- What it does: joins a crank to a landing leg, 14 mm between pin centres, and turns on both pins.
- Depths are from the leg's outer surface. The crank's face is 7.2 mm away, and both neighbours sweep across the link as the leg lifts.
- Both pins are shoulder screws: 5.96 mm shoulder, head 9 by 2 mm.
- The crank's screw enters from the leg's side of the gap, its head lying 0.7 to 2.7 mm from the leg.
- The leg's screw has its head 3.4 to 5.4 mm out.
- Worst load: about 590 N along the link in a hard landing, standing still. Otherwise a few slow half turns a flight.
- Outdoor dust; 120 a year.

With only 7.2 mm between leg and crank, neither screw head may stand proud. The link is 6.5 mm thick, and each head sinks into a 9.5 mm counterbore, one from each side: 2.3 mm deep for the crank's screw and 3.7 for the leg's. Each floor leaves 0.1 mm of end play under its head.

What remains round the shoulders is 4.2 and 2.8 mm. The shorter one bears 590 / (6 × 2.8) = 35 MPa. That is modest for 6061 at rest, and the motion is too slow and rare to call for bushes.

The outline is a plain oblong, 27 by 13 mm with round ends, which leaves 1.75 mm of wall beside each counterbore. It is profiled and reamed on the mill, then anodised.

The part in CadQuery (millimetres):

```python
"""Retract link. y is measured from the leg's axis, so the leg's outer surface lies at y = 15.5; the crank's pin is at x = 0."""

import cadquery as cq

END_PLAY = 0.1
CRANK_Y = (22.7, 28.7)
LINK = 14
LINK_Y = (16, 22.5)
LINK_HALF = 6.5
LINK_PIN_D, LINK_PIN_HEAD, SHOULDER, LINK_STUD = 6, 9, 6, 4.5
LINK_SEAT, CRANK_SEAT = 12.9, CRANK_Y[1] - LINK_STUD  # floors of the counterbores in leg and crank that pilot the pins' shoulders

link = (
    cq.Workplane("XZ", origin=(0, LINK_Y[0], 0))
    .moveTo(LINK / 2, 0)
    .slot2D(LINK + 2 * LINK_HALF, 2 * LINK_HALF)
    .extrude(-(LINK_Y[1] - LINK_Y[0]))
    .pushPoints([(0, 0)])
    .cboreHole(LINK_PIN_D, LINK_PIN_HEAD + 0.5, CRANK_SEAT - SHOULDER + END_PLAY - LINK_Y[0])
    .copyWorkplane(cq.Workplane("ZX", origin=(LINK, LINK_Y[1], 0)))
    .pushPoints([(0, 0)])
    .cboreHole(LINK_PIN_D, LINK_PIN_HEAD + 0.5, LINK_Y[1] - LINK_SEAT - SHOULDER + END_PLAY)
)

result = link
```
